- Closes one end of the welded base frame of a palletizing robot and passes the pull of two floor brackets into it.
- Heights are from the floor, widths from the frame's middle.
- Two box beams end against it: 60 wide, 120 high, 3 mm wall, centred at ±345, from 94 to 214 high. Their outer faces are 750 apart. A third beam of the same section runs between them, with its side flat against the part.
- A 6 mm deck lies on the beams, with its top at 220.
- Each bracket is held by two M8 screws, 30 apart and centred at ±337, 182 high. The screws come from outside, and nothing can be reached behind.
- Worst pull in an emergency stop: 1 kN upward per bracket.
- Indoors, dusty, sometimes mopped.
- 400 a year.

The plate has to cover two open beam ends and give threads that work from outside only. I laser-cut it from 8 mm S235, which welds to the beams, then drill and tap it in a jig. It is coated with the finished frame.

It is 750 mm wide, flush with the beams' outer faces. It runs from the deck's top at 220 down to 88 mm, so 6 mm stands below the beams as a ledge for a fillet weld.

The four M8 threads go right through at ±325 and ±355 mm, 182 mm up. All lie over the hollow of an open beam end, so a screw can come through. Further in, the side of the third beam would stop them.

Brackets at the brief's ±337 mm would put the inner threads at ±322 mm. A screw there reaches in to 318 mm, just where the inside of the wall lies, so a beam slightly off its size or place can stop the screw before it clamps the bracket. I therefore set all four threads 3 mm further out, which leaves 3 mm beside the wall. The brackets have to follow, so I ask their designer to centre them and the pads behind them at ±340 mm. Their shape stays, and at 66 mm wide they end 2 mm inside the plate's edge. Eight millimetres gives one screw diameter of thread, ample for 0.5 kN a screw.

The model, in CadQuery:

```python
"""End plate, drawn lying flat: x runs from the frame's middle, y is the height from the floor, and the outer face lies on z = 8."""

import cadquery as cq

BASE_WIDTH = 750
DECK_TOP = 220
END_PLATE = (132, 8)  # height, thickness
BRACKET_X = 340  # keeps the inner screws 3 clear of the beam's wall
BRACKET_SLOTS = 30
BRACKET_SCREW_Z = 182
BRACKET_THREAD = 8  # M8, drawn at its nominal diameter


def end_plate_holes():
    return [(s * BRACKET_X + k * BRACKET_SLOTS / 2, BRACKET_SCREW_Z) for s in (1, -1) for k in (1, -1)]


end = (
    cq.Workplane("XY")
    .center(0, DECK_TOP - END_PLATE[0] / 2)
    .rect(BASE_WIDTH, END_PLATE[0])
    .extrude(END_PLATE[1])
    .faces(">Z")
    .workplane(origin=(0, 0, 0))
    .pushPoints(end_plate_holes())
    .hole(BRACKET_THREAD)
)

result = end
```
